Seven small insulators hold the 400 V bars at the rear of our transformer: three between earthed brackets and the phase bars, three between the phase bars and the star-point bars, and one at the neutral terminal. One design has to serve all seven places, 2,100 a year.

In each place the two faces are parallel and 50 mm apart, and an M10 bolt comes through each, on one axis. They screw into brass inserts, 18 mm across and 23 mm long, flush with the ends.

A short circuit draws 11.4 kA, with a first peak of about 24 kA. Phase bars 410 mm apart then push each other with 2×10⁻⁷ × 24,000² / 0.41 = 280 N/m, or 80 N sideways on a 0.28 m bar. The two bars of one coil, 56 mm apart over about 0.1 m, likewise push apart with 210 N.

The air is dry, at up to 40 °C, and dusty.

One moulded shape fills all seven places, so a heated die pays: epoxy gelled under pressure round two brass inserts. Both ends are alike, and it can't be fitted the wrong way round.

The body is 50 mm long, to fill the gap, and 35 mm across. The inserts take 46 mm of the length, so 4 mm of solid resin separates them, for a 400 V system.

The sideways push of 80 N acts at the middle of a 6 mm bar, 53 mm from the foot. In the resin round the insert that gives 80 × 53 / 3,910 = 1.1 MPa. The pull of 210 N between a coil's two bars gives 210 / 708 = 0.3 MPa there, and resin fills a groove in each insert to hold it.

Four round-edged ribs, 4 mm wide at 8 mm pitch, stand out by 2.5 mm. They add about 13 mm to the 50 mm path along the side, where dust can settle. They stand on the full 35 mm body, so they take nothing from its strength. The end edges are rounded by 2 mm, which leaves flat seats 31 mm across.

CAD program (FreeCAD, mm):

```python
"""Standoff."""

import math

import FreeCAD as App
import Part
from FreeCAD import Vector

STANDOFF_INSERT = (18, 23, 10, 15)
INSERT_R = 2
GROOVE_R, GROOVE_DEPTH, GROOVE_AT = 2, 1.5, 8  # from the buried end
POST_RIB_R = 2
STANDOFF_D = 35
STANDOFF_L = 50
STANDOFF_RIBS, STANDOFF_RIB_PITCH, STANDOFF_RIB_W, STANDOFF_RIB_H = 4, 8, 4, 2.5


def insert_body(outside, length):
    """An insert's outside, its face on z = 0. A knurl and a groove key it in the resin; its buried edge is rounded against discharge."""
    # The knurl is drawn plain
    body = Part.makeCylinder(outside / 2, length, Vector(0, 0, -length))
    buried = [e for e in body.Edges if abs(e.CenterOfMass.z + length) < 1e-4]
    body = body.makeFillet(INSERT_R, buried)
    groove = Part.makeTorus(outside / 2 + GROOVE_R - GROOVE_DEPTH, GROOVE_R, Vector(0, 0, GROOVE_AT - length))
    return body.cut(groove)


def line(a, b):
    return Part.LineSegment(a, b).toShape()


def arc(a, b, c):
    return Part.Arc(a, b, c).toShape()


# Half section of the post in the XZ plane, from the axis outwards and up
r = STANDOFF_D / 2
inner = r - POST_RIB_R
mid = inner + POST_RIB_R * math.cos(math.pi / 4)
rise = POST_RIB_R * (1 - math.cos(math.pi / 4))

start = Vector(0, 0, 0)
last = Vector(r, 0, POST_RIB_R)
profile = [
    line(start, Vector(inner, 0, 0)),
    arc(Vector(inner, 0, 0), Vector(mid, 0, rise), last),
]

half = STANDOFF_RIB_W / 2
tip = r + STANDOFF_RIB_H
for i in range(STANDOFF_RIBS):
    z = STANDOFF_L / 2 + (i - (STANDOFF_RIBS - 1) / 2) * STANDOFF_RIB_PITCH
    root_low, root_high = Vector(r, 0, z - half), Vector(r, 0, z + half)
    end_low, end_high = Vector(tip - half, 0, z - half), Vector(tip - half, 0, z + half)
    profile += [
        line(last, root_low),
        line(root_low, end_low),
        arc(end_low, Vector(tip, 0, z), end_high),
        line(end_high, root_high),
    ]
    last = root_high

corner = Vector(r, 0, STANDOFF_L - POST_RIB_R)
top = Vector(inner, 0, STANDOFF_L)
profile += [
    line(last, corner),
    arc(corner, Vector(mid, 0, STANDOFF_L - rise), top),
    line(top, Vector(0, 0, STANDOFF_L)),
    line(Vector(0, 0, STANDOFF_L), start),
]
standoff = Part.Face(Part.Wire(profile)).revolve(Vector(0, 0, 0), Vector(0, 0, 1), 360)

socket = insert_body(*STANDOFF_INSERT[:2])
standoff = standoff.cut(socket.translated(Vector(0, 0, STANDOFF_L)))
standoff = standoff.cut(socket.rotated(Vector(0, 0, 0), Vector(1, 0, 0), 180))

result = standoff
Part.show(result)
```
